On a spraying drone's arm, a cover slides over the 40 mm tube between the body and the hinge, and keeps a soft rubber splash boot pressed home against the body. With distances from the aircraft's centre along the tube, the boot has a recess 43 mm square with 5 mm corners, which should be stretched by about 1 mm a side, with its floor at 171 mm and its mouth at 175 mm, and an 8 mm wide, 2 mm high pocket in the middle of each side; the hinge's round end, 42 mm across its chamfered face and 43 mm behind it, starts at 298 mm. It carries no flight load but meets rain, pesticide and rinsing every day; 1,200 a year are required.

This is a thin, light tube that changes shape along its length, exposed to chemicals. Injection-moulded polypropylene resists them, and 1,200 a year can bear one small tool.

The fairing is 127 mm long and fills the space between the recess floor and the hinge, so the boot can't creep outward. At the body it is 45 mm square with 6 mm corners, which stretches the recess by 1 mm a side. At the hinge it is 42.4 mm across and nearly round, to meet the hinge's end.

The wall is 1.1 mm throughout, so it cools evenly. The width shrinks by 2.6 mm over the length, about 0.6 degrees a side, and that taper lets the core draw out of the square end. At the small end the inside is 40.2 mm, a sliding fit on the tube.

The tool is gated at the side of the square end, where one of the boot's pockets hides the mark.

The model, in build123d:

```python
"""Arm fairing."""

from build123d import *

LEAD_IN = 0.5
SLIP = 0.1  # play at each side of the tube, at the small end
FOLD_R = 382
BODY_DIAGONAL = 169
SEAL_T = 6
SEAL_RECESS = 4
TUBE_D = 40
FAIRING_W, FAIRING_CORNER_R, FAIRING_WALL = 45, 6, 1.1
FORK_L = 84
FAIRING_FROM, FAIRING_TO = BODY_DIAGONAL + SEAL_T - SEAL_RECESS, FOLD_R - FORK_L


def fairing_skin(inset):
    """Square at the body, round at the hinge."""
    end = TUBE_D + 2 * (SLIP + FAIRING_WALL)
    with BuildPart() as skin:
        for x, width, corner in ((FAIRING_FROM, FAIRING_W, FAIRING_CORNER_R), (FAIRING_TO, end, end / 2 - LEAD_IN)):
            with BuildSketch(Plane.YZ.offset(x)):
                RectangleRounded(width - 2 * inset, width - 2 * inset, corner - inset)
        loft()
    return skin.part


with BuildPart() as fairing:
    add(fairing_skin(0))
    add(fairing_skin(FAIRING_WALL), mode=Mode.SUBTRACT)

result = fairing.part
```
